- Joins two kit beams face to face so that they hold their position. A child pushes it in and pulls it out again, many times.
- Datum: the plane midway between the beams, whose faces lie 0.1 mm on either side.
- Each beam is 9.8 mm thick, with a 6 mm through hole. Both of its faces have a counterbore of 7.2 mm, 0.9 mm deep.
- Nothing may stand out beyond the beams' outer faces, 9.9 mm from the datum.
- Pulling one connection apart takes at most 30 N.
- The worst pull in use is about 30 N, when a walking robot rocks on to one toe. The joint may let go there, but must not break.
- Indoor use. 1,400,000 a year.

At 1.4 million a year, and with legs that must flex again and again, this is a one-piece acetal moulding.

A collar of 7 × 1.8 mm sits in the two facing counterbores and centres the pin. Each end is a 5.8 mm tube with a 3.8 mm bore, split by a 2 mm slot into two legs about 7.4 mm long. Their lips are 6.7 mm across and snap out into the far counterbore. To pass the 6 mm hole each leg closes by (6.7 − 6)/2 = 0.35 mm.

The lips are ramped at 45°, so a straight pull closes the legs again. I expect 15 to 25 N, to be tested. A 30 N shock therefore frees the joint. The lips are oval, as a round lip would jam when the legs close.

A 6.2 mm band on the legs presses on the hole and stops easy turning. The gate sits on a flat of the collar, so its scar clears the counterbore.

The model, in CadQuery:

```python
"""Friction pin."""

from math import radians, tan
import cadquery as cq

DRAFT = 0.6
SLOPE = tan(radians(DRAFT))
GAP = 0.1  # each piece stays this far inside its cell of the grid
RUN = 0.2  # running clearance
PITCH = 10
PIN_D, PIN_BORE = 5.8, 3.8
PIN_FRICTION_D, PIN_FRICTION_L = 6.2, 1.8
COLLAR_D, COLLAR_H, GATE_FLAT = 7, 1.8, 3  # the gate's scar lies on a flat of the collar, clear of the counterbore
LIP_D, LIP_H, LIP_TOP, LIP_LAND = 6.7, 0.8, 0.5, 0.1  # heights: from the tip to the catch, and to the top of its ramp
LIP_RAMP = 45  # degrees from the axis, so that a child takes the kit apart again: every end goes in and comes out with 15 to 25 N
LIP_OVAL = (6.74, 5.9)  # seen from the tip; the legs close by 0.35 each
PIN_SLOT, PIN_ROOT, PIN_NECK = 2, 2.5, 2


def turned(profile):
    """A profile of (radius, z), revolved about Z."""
    return cq.Workplane("XZ").polyline(profile).close().revolve(360, (0, 0), (0, 1))


def lip(r, top):
    """The ramp from radius r up to a lip, and its land."""
    return [(r, top - (LIP_D / 2 - r) / tan(radians(LIP_RAMP))), (LIP_D / 2, top), (LIP_D / 2, top + LIP_LAND)]


def pin_end(length, friction):
    """Outer profile from the collar to one tip, with a lip at the far face of the last beam."""
    tip, r = length - GAP, PIN_D / 2
    profile = [(COLLAR_D / 2, COLLAR_H / 2), (r, COLLAR_H / 2)]
    if friction:  # a band that the split legs press against the hole
        profile += [(r, tip - LIP_H - PIN_FRICTION_L - RUN), (PIN_FRICTION_D / 2, tip - LIP_H - PIN_FRICTION_L)]
    return profile + [*lip(PIN_FRICTION_D / 2 if friction else r, tip - LIP_TOP), (r, tip), (PIN_BORE / 2, tip)]


def split_end(root, tip, neck=PIN_NECK):
    """The slot that frees the two legs of a pin, and the trim beyond its neck that leaves oval lips, which can close."""
    trim = (
        cq.Workplane("XY", origin=(0, 0, tip))
        .rect(PITCH, PITCH)
        .slot2D(*LIP_OVAL)
        .extrude((neck if tip > 0 else -neck) - tip)
    )
    slot = cq.Workplane("XY", origin=(0, 0, root)).rect(PIN_SLOT, PITCH).extrude(tip - root)
    return trim.union(slot)


def pin_waist(upper, lower):
    """(radius, z) where the two drafted halves of the bore meet."""
    return PIN_BORE / 2 - (upper + lower) / 2 * SLOPE, (upper - lower) / 2


upper = PITCH
lower = PITCH
friction = True
roots = (PIN_ROOT, -PIN_ROOT)

pin = turned([*pin_end(upper, friction), pin_waist(upper, lower), *((r, -z) for r, z in reversed(pin_end(lower, friction)))])
pin = pin.cut(
    cq.Workplane("XY")
    .box(COLLAR_D, 2 * COLLAR_D, COLLAR_H, centered=(False, True, True))
    .translate((GATE_FLAT, 0, 0))
)
for root, tip in zip(roots, (upper, -lower)):
    pin = pin.cut(split_end(root, tip))

result = pin
```
